This plate is the base of a robot's cabin: everything above it bears on it, and four posts carry it. Coordinates are from the robot's centre, y toward the rear.

- Posts, 20 in diameter, M8: (±148, −108), (±148, 46).
- Corner profiles, M5 from below: (±174, −142), (±174, 168).
- A 4 mm side plate, bolted to the profiles, stands on it along x = ±160 to ±164.
- Load: 450 N, cabin and goods together, centred near y = 5.
- Plastic skirt below, 3.5 mm screws: (±100, −146), (±100, 120). Door threshold above: (±140, −185), (0, −200).
- Loudspeaker facing down at (−78, 201), with M3 screws 26 to either side.
- A cable trunk comes up near the middle and runs to the rear; more cables run along the sides. All must be held.
- Room: 380 × 450, corners of 60 radius.
- 2,000 a year.

Most of the brief is a hole pattern in one plane, so I use a flat plate, laser-cut from 5052 aluminium. Only the speaker's two M3 holes are tapped.

The thickness follows from the posts. The side plates bring the load down at x = 162, only 14 mm outside the posts' centres. The two rear posts take about three quarters of the 450 N, or 170 N each, which gives 170 × 14 = 2.4 N m. On a strip no wider than the post, less its 9 mm hole, 3 mm of plate sees 144 MPa at rest, against a yield of about 193. Jolts are to be tested.

A window of 132 × 124 with 15 mm corners lets the trunk through between the posts. Pairs of short slots with a bridge between them take cable ties, so no clips are needed. A 22 mm hole passes the speaker's sound.

The outline is 370 wide and cut back at the corners to stay inside the rounded skirt.

The model, in CadQuery:

```python
"""Cabin floor. x and y are the brief's; z counts from the ground under the robot, so the plate lies at z = 258 to 261."""

import cadquery as cq

SIDES = (-1, 1)
TAPPING_CLEAR = 3.9
PLATE_T = 3
POSTS = [(s * 148, y) for y in (-108, 46) for s in SIDES]
FLOOR_Z = 258
FLOOR_TOP = FLOOR_Z + PLATE_T
UPRIGHT_X = 174
UPRIGHT_YS = (-142, 168)
UPRIGHTS = [(s * UPRIGHT_X, y) for y in UPRIGHT_YS for s in SIDES]
SILL_SCREWS = [(s * 100, y) for y in (-146, 120) for s in SIDES]
THRESHOLD_SCREWS = [(-140, -185), (0, -200), (140, -185)]
SPEAKER_AT = (-78, 201)
SPEAKER_SCREW_X = 26
HAND = {-1: "left", 1: "right"}
TRUNK_X = -30


def paired(**ties):
    return {f"{HAND[s]} {name}": (s * u, v) for name, (u, v) in ties.items() for s in SIDES}


def lane(name, *points):
    return {f"{name} {k}": (u, v) for k, (u, v) in enumerate(points, 1)}


FLOOR_TIES = {**paired(button=(135, 145), sonar=(125, 10)), **lane("floor", (TRUNK_X, 80), (TRUNK_X, 135))}
CLEAR = {3: 3.4, 4: 4.5, 5: 5.5, 6: 6.6, 8: 9}  # ISO 273 medium


def both_sides(points):
    """A symmetric outline from its right half."""
    return points + [(-u, v) for u, v in points[::-1] if u]


def tie_slots(ties):
    """Centres of the two slots with a bridge between them for each cable tie (u, v)."""
    return [(u + s * 4.5, v) for u, v in ties for s in SIDES]


def around(centres, pattern):
    return [(cx + x, cy + y) for cx, cy in centres for x, y in pattern]


window = (
    cq.Workplane("XY", origin=(0, -8, FLOOR_Z))
    .rect(132, 124)
    .extrude(PLATE_T)
    .edges("|Z")
    .fillet(15)
)

floor = (
    cq.Workplane("XY", origin=(0, 0, FLOOR_Z))
    .polyline(both_sides([(130, -212), (185, -180), (185, 186), (122, 200), (112, 218)]))
    .close()
    .extrude(PLATE_T)
    .edges("|Z")
    .fillet(6)
    .cut(window)
)

result = (
    floor.faces(">Z")
    .workplane(origin=(0, 0, FLOOR_TOP))
    .pushPoints(POSTS)
    .hole(CLEAR[8])
    .pushPoints(UPRIGHTS)
    .hole(CLEAR[5])
    .pushPoints(SILL_SCREWS + THRESHOLD_SCREWS)
    .hole(TAPPING_CLEAR)
    .pushPoints([SPEAKER_AT])
    .hole(22)
    .pushPoints(around([SPEAKER_AT], [(s * SPEAKER_SCREW_X, 0) for s in SIDES]))
    .hole(3)
    .pushPoints(tie_slots(FLOOR_TIES.values()))
    .slot2D(8, 4, 90)
    .cutBlind(-PLATE_T)
)
```
